- Carries all parts of a small line-following car, hand-soldered by pupils. Seen from above it is a cat's head, within 125 x 125 mm.
- Datum: centre of the head, ears toward -y.
- Wheels, 40 mm across and 4 mm wide, rise through it at x ±38, y 15; their axle is 12.25 mm below its underside.
- Taped on (x by y): drives below, 17 x 30 mm at (±23, 6.5); cell holder above, 50 x 24 mm at (0, 15).
- M4 bolt at (0, -35.2).
- Two 1.4 mm motor wires, 2.54 mm apart, rise at each (±31.7, -28.7).
- A battery lead, 1.2 mm over its insulation, drops at each (±30.2, 39), its bare end soldered at (±23.5, 43.5).
- Photoresistors (±10, -46), floor lamps (±10, -40.2), ear lamps (±42.4, -49.6); other parts placed freely.
- Leads 0.5 mm; diodes 0.75 mm; header posts 0.64 mm square.
- Total load 1.7 N. 50,000 a year.

The part has to be both circuit and chassis, so it is a 1.6 mm FR4 circuit board with plated holes, routed to shape.

- **Outline:** a 110 mm circle holds everything but the ear lamps. They lie 65 mm from the centre, so two ears reach out to them, within the circle's width.
- **Wheel slots:** 12.25 mm above the axle a 40 mm tyre is still 32 mm long. The slots are 39 x 6 mm, which leaves 1 mm beside the wheel and at least 2.7 mm at its ends. About 2 mm of board remains outside each rear corner.
- **Wires:** two side by side span 3.9 mm, so their window is 5.4 x 3 mm. The battery leads get 4 mm holes.
- **Lead holes:** 0.8 mm for the 0.5 mm leads. A 0.64 mm square post is 0.91 mm across its corners, so posts and diodes get 1 mm, as do the bare ends of the battery leads.
- **Bolt hole:** 4.3 mm.
- **Windows:** inside corners have a 0.5 mm radius for the router. The ears also have a triangular window each.

CAD program (build123d, mm):

```python
"""Board."""

from build123d import *

RIGHT, LEFT = -1, 1
SIDES = {RIGHT: "right", LEFT: "left"}
BOARD_D, BOARD_T = 110, 1.6
EAR_ROOT_IN, EAR_FRONT, EAR_TIP, EAR_FLANK, EAR_ROOT_OUT = (26, -48.2), (35.7, -52), (46, -52.7), (47.3, -41), (45.8, -30)
EAR_TIP_R = 2.5
EAR_WINDOW = ((39.8, -48.3), (36.5, -46.3), (41.2, -41))
ROUTER_R = 0.5
TRACK = 76
SLOT_Y, SLOT_W, SLOT_L = 14, 6, 39
WIRE_WINDOW, WIRE_WINDOW_W, WIRE_WINDOW_L = (31.7, -28.7), 5.4, 3
LEAD_PORT, LEAD_PORT_D = (30.2, 39), 4
BATTERY_PAD = (23.5, 43.5)
SKID_Y, SKID_HOLE = -35.2, 4.3
LEAD_HOLE, PIN_HOLE = 0.8, 1
TAPE_T = 1
BOX_H = 22.5
TYRE_D = 40
AXLE_Z = TYRE_D / 2
BOARD_Z = AXLE_Z + BOX_H / 2 + TAPE_T
BOARD_TOP = BOARD_Z + BOARD_T
PITCH = 2.54
RESISTOR_SPAN = 3 * PITCH
DIODE_SPAN = 4 * PITCH
CAPACITOR_SPAN = 2
DIP_ROWS = 3 * PITCH
SWITCH_ROWS = 5
SWITCH_PITCH = 2
LAMP_AT, PHOTOCELL_AT, CAPACITOR_AT, TRIMMER_AT = (10, -40.2), (10, -46), (20, -40.2), (10, -30)
DIVIDER_R_AT, LAMP_R_AT, EAR_R_AT = (5, -45), (20, -30.4), (20, -25.4)
PULL_UP_AT, BASE_R_AT, TRANSISTOR_AT = (35, -20.5), (35, -16.6), (33, -10.7)
HEADER_AT, EAR_LAMP_AT = (WIRE_WINDOW[0], -32.4), (42.4, -49.6)
DIODE_AT = (7, 1.2)  # underneath, between the gearboxes: it keeps its motor's kick off the transistor and the ear lamp
COMPARATOR_AT, SWITCH_AT, POWER_LAMP_AT, POWER_R_AT = (0, -20.5), (0, 40), (18.3, 39.2), (-13.6, 38.3)


def pair(x, y):
    """A place on the right side, and its twin on the left."""
    return [(side * x, y) for side in SIDES]


def two_leads(span):
    return [(-span / 2, 0), (span / 2, 0)]


LEADS = {
    "Resistor 51R": two_leads(RESISTOR_SPAN), "Resistor 100R": two_leads(RESISTOR_SPAN),
    "Resistor 1k": two_leads(RESISTOR_SPAN), "Resistor 3k3": two_leads(RESISTOR_SPAN),
    "Ear lamp": two_leads(PITCH), "Power lamp": two_leads(PITCH), "Floor lamp": two_leads(PITCH),
    "Photoresistor": two_leads(PITCH), "Capacitor": two_leads(CAPACITOR_SPAN), "Header": two_leads(PITCH),
    "Diode": two_leads(DIODE_SPAN),
    "Trimmer": [(-PITCH, 0), (0, -PITCH), (PITCH, 0)],
    "Transistor": [(0, -PITCH), (0, 0), (0, PITCH)],
    "Comparator": [(row * DIP_ROWS / 2, row * (k - 1.5) * PITCH) for row in (1, -1) for k in range(4)],
    "Switch": [(row * SWITCH_ROWS / 2, k * SWITCH_PITCH) for row in (1, -1) for k in (1, 0, -1)],
}
PLACES = {
    "Resistor 51R": [(*p, 0) for p in pair(*LAMP_R_AT) + pair(*EAR_R_AT)] + [(*POWER_R_AT, 90)],
    "Resistor 100R": [(*p, 0) for p in pair(*BASE_R_AT)],
    "Resistor 1k": [(*p, 90) for p in pair(*DIVIDER_R_AT)],
    "Resistor 3k3": [(*p, 0) for p in pair(*PULL_UP_AT)],
    "Diode": [(*p, 90 + side * 90) for side, p in zip(SIDES, pair(*DIODE_AT))],
    "Ear lamp": [(*p, 90 - side * 45) for side, p in zip(SIDES, pair(*EAR_LAMP_AT))],
    "Power lamp": [(*POWER_LAMP_AT, 90)],
    "Floor lamp": [(*p, 90 - side * 90) for side, p in zip(SIDES, pair(*LAMP_AT))],
    "Photoresistor": [(*p, 90) for p in pair(*PHOTOCELL_AT)],
    "Capacitor": [(*p, 90 - side * 90) for side, p in zip(SIDES, pair(*CAPACITOR_AT))],
    "Header": [(*p, 0) for p in pair(*HEADER_AT)],
    "Trimmer": [(*p, 0) for p in pair(*TRIMMER_AT)],
    "Transistor": [(*p, 0) for p in pair(*TRANSISTOR_AT)],
    "Comparator": [(*COMPARATOR_AT, 0)],
    "Switch": [(*SWITCH_AT, 0)],
}
UNDERNEATH = ("Diode", "Floor lamp", "Photoresistor")


def seats(kind):
    """Where the parts of this kind stand in the car, with z from the floor; the board itself is drawn from z = 0, and only x and y are used."""
    z, flip = (BOARD_Z, 180) if kind in UNDERNEATH else (BOARD_TOP, 0)
    return [Pos(x, y, z) * Rot(0, 0, angle) * Rot(flip, 0, 0) for x, y, angle in PLACES[kind]]


def lead_holes(kind):
    """For each part of this kind, the (x, y) of its holes."""
    return [[tuple((seat * Pos(*lead)).position)[:2] for lead in LEADS[kind]] for seat in seats(kind)]


def hole_size(kind):
    return PIN_HOLE if kind in ("Header", "Diode") else LEAD_HOLE


def outline(plane, *corners):
    with BuildSketch(plane) as sketch:
        with BuildLine():
            Polyline(*corners, close=True)
        make_face()
    return sketch.sketch


def board_outline():
    """The cat's head with its routed windows."""
    with BuildSketch() as ear:
        with BuildLine():
            ThreePointArc(EAR_ROOT_IN, EAR_FRONT, EAR_TIP)
            ThreePointArc(EAR_TIP, EAR_FLANK, EAR_ROOT_OUT)
            Line(EAR_ROOT_OUT, EAR_ROOT_IN)
        make_face()
        fillet(ear.vertices().sort_by_distance((*EAR_TIP, 0))[0], EAR_TIP_R)
    with BuildSketch() as windows:
        add(outline(Plane.XY, *EAR_WINDOW))
        with Locations((TRACK / 2, SLOT_Y)):
            Rectangle(SLOT_W, SLOT_L)
        with Locations(WIRE_WINDOW):
            Rectangle(WIRE_WINDOW_W, WIRE_WINDOW_L)
        fillet(windows.vertices(), ROUTER_R)
        mirror(about=Plane.YZ)
    with BuildSketch() as head:
        Circle(BOARD_D / 2)
        add([ear.sketch, ear.sketch.mirror(Plane.YZ)])
        roots = [head.vertices().sort_by_distance((*p, 0))[0] for p in pair(*EAR_ROOT_IN) + pair(*EAR_ROOT_OUT)]
        fillet(roots, 2 * ROUTER_R)
        add(windows.sketch, mode=Mode.SUBTRACT)
    return head.sketch


with BuildPart() as board:
    extrude(board_outline(), BOARD_T, dir=(0, 0, 1))
    with BuildSketch():
        with Locations((0, SKID_Y)):
            Circle(SKID_HOLE / 2)
        with Locations(*pair(*LEAD_PORT)):
            Circle(LEAD_PORT_D / 2)
        with Locations(*pair(*BATTERY_PAD)):
            Circle(PIN_HOLE / 2)
        for kind in PLACES:
            with Locations(*[hole for part in lead_holes(kind) for hole in part]):
                Circle(hole_size(kind) / 2)
    extrude(amount=BOARD_T, mode=Mode.SUBTRACT)

result = board.part
```
